The face of a child's bone-shaped remote carries a turning selector, and this shell is its bearing. In mm from the selector's axis, with z up from the remote's back: the rear shell and a circuit board end at z = 6, on an outline of a bar 18.6 high, a middle of radius 13.6 and lobes of radius 7.8 at (±26.5, ±7). The selector's 12 mm hub comes up through the face; its 14 mm shoulder stops at z = 10.2, and the knob's underside at 11.65. Below, its disc of 21.6 runs at z = 7.2 to 8.6. A click spring's root, 4.3 high, has two 1.54 holes at (17, −5.5) and (21, −5.5). Screws of 2 mm come from behind at (−26, −5) and (26, 5), up to z = 10. A 3 mm lamp centred at x = 0 and z = 5.2 looks out through the joint, toward −y. Yearly: 100,000.

Hub, shoulder and knob fix the face: its outside at z = 11.5 and its inside at 10.3 give a 1.2 wall with 0.1 to 0.15 of play on either side. The selector can't fall out, because its 14 mm shoulder doesn't pass the 12.2 hole.

The rest is a moulded ABS cup with 1 degree of draft from the joint and a 1.5 radius round the face. All its features stand along the pull, so the mould is a plain two-part one.

Two screw bosses, 4.4 at their ends, reach down to the joint and press on the board. Their 1.6 pilots run to 10.6, which clears the screw tips and leaves 0.9 of skin, so no hole shows on the face. Sink marks probably will: the bosses' walls are almost 1.5 thick at the root, and a 1.2 face stays flat only over walls of 0.6 to 0.7. The click spring's solid 1.6 pegs can mark it too. The mould needs a fine texture on the face to mask them.

For the click spring, two 1.6 pegs are a press fit in its 1.54 holes. They end at z = 7, clear of the board, which keeps the spring's root from backing off. A notch in the rim gives the lamp its way out.

CAD program (CadQuery, mm):

```python
"""Bone front."""

import math
import cadquery as cq

DRAFT = 1
SEAM = 0.1
SMALL_PILOT, SMALL_BOSS = 1.6, 4.4
THIN_BOARD = 0.8
PLAY = 0.2
LOBE_AT, LOBE_R, BAR_HALF, BONE_HUB_R = (26.5, 7), 7.8, 9.3, 13.6
BONE_T, BONE_SPLIT, BONE_WALL, BONE_EDGE = 11.5, 6, 1.2, 1.5
ROTOR_HUB = 12
DETENT_ROOT = [(17, -5.5), (21, -5.5)]
BONE_SCREWS = [(-26, -5), (26, 5)]
LAMP_AT = (-9.9, BONE_SPLIT - THIN_BOARD)
LAMP_D = 3


def turned(at, d, a, b, draft):
    """A round post or hole, d across at level a, narrowing by the draft on its way to level b."""
    height = abs(b - a)
    end_r = d / 2 - height * math.tan(math.radians(draft))
    direction = cq.Vector(0, 0, math.copysign(1, b - a))
    return cq.Workplane(obj=cq.Solid.makeCone(d / 2, end_r, height, cq.Vector(*at, a), direction))


def lead_in(at, d, level, into):
    """The 0.3 chamfer at the mouth of a hole that runs in the direction into (1 or -1)."""
    return turned(at, d + 0.6, level, level + 0.35 * into, 45)


def bone_body(inset, level):
    """From the split to a level, with draft."""
    split = cq.Workplane("XY", origin=(0, 0, BONE_SPLIT))
    height = level - BONE_SPLIT
    body = split.rect(2 * LOBE_AT[0], 2 * (BAR_HALF - inset)).extrude(height, taper=DRAFT)
    body = body.union(
        split.rect(2 * (LOBE_AT[0] + 3.2 - inset), 2 * LOBE_AT[1]).extrude(height, taper=DRAFT)
    )
    body = body.union(turned((0, 0), 2 * (BONE_HUB_R - inset), BONE_SPLIT, level, DRAFT))
    for u in (-1, 1):
        for v in (-1, 1):
            at = (u * LOBE_AT[0], v * LOBE_AT[1])
            body = body.union(turned(at, 2 * (LOBE_R - inset), BONE_SPLIT, level, DRAFT))
    return body


def lamp_notch():
    """The lamp looks out between the halves."""
    width = LAMP_D + 2 * SEAM
    return (
        cq.Workplane("XZ", origin=(0, LAMP_AT[0], 0))
        .center(0, (LAMP_AT[1] + BONE_SPLIT) / 2)
        .slot2D(BONE_SPLIT - LAMP_AT[1] + width, width, 90)
        .extrude(BONE_HUB_R + 1 + LAMP_AT[0])
    )


floor = BONE_T - BONE_WALL

front = (
    bone_body(0, BONE_T)
    .faces(">Z").edges().fillet(BONE_EDGE)
    .cut(bone_body(BONE_WALL, floor))
    .cut(lamp_notch())
)

rotor_hole = cq.Workplane("XY", origin=(0, 0, floor)).circle((ROTOR_HUB + PLAY) / 2).extrude(BONE_WALL)
front = front.cut(rotor_hole).cut(lead_in((0, 0), ROTOR_HUB + PLAY, BONE_T, -1))

for at in BONE_SCREWS:
    pilot = (
        cq.Workplane("XY", origin=(*at, BONE_SPLIT))
        .circle(SMALL_PILOT / 2)
        .extrude(floor + 0.3 - BONE_SPLIT)
    )
    front = (
        front.union(turned(at, SMALL_BOSS, BONE_SPLIT, floor, -DRAFT))
        .cut(pilot)
        .cut(lead_in(at, SMALL_PILOT, BONE_SPLIT, 1))
    )

detent_posts = (
    cq.Workplane("XY", origin=(0, 0, BONE_SPLIT + 1))
    .pushPoints(DETENT_ROOT)
    .circle(1.6 / 2)
    .extrude(floor - BONE_SPLIT - 1)
)

result = front.union(detent_posts)
```
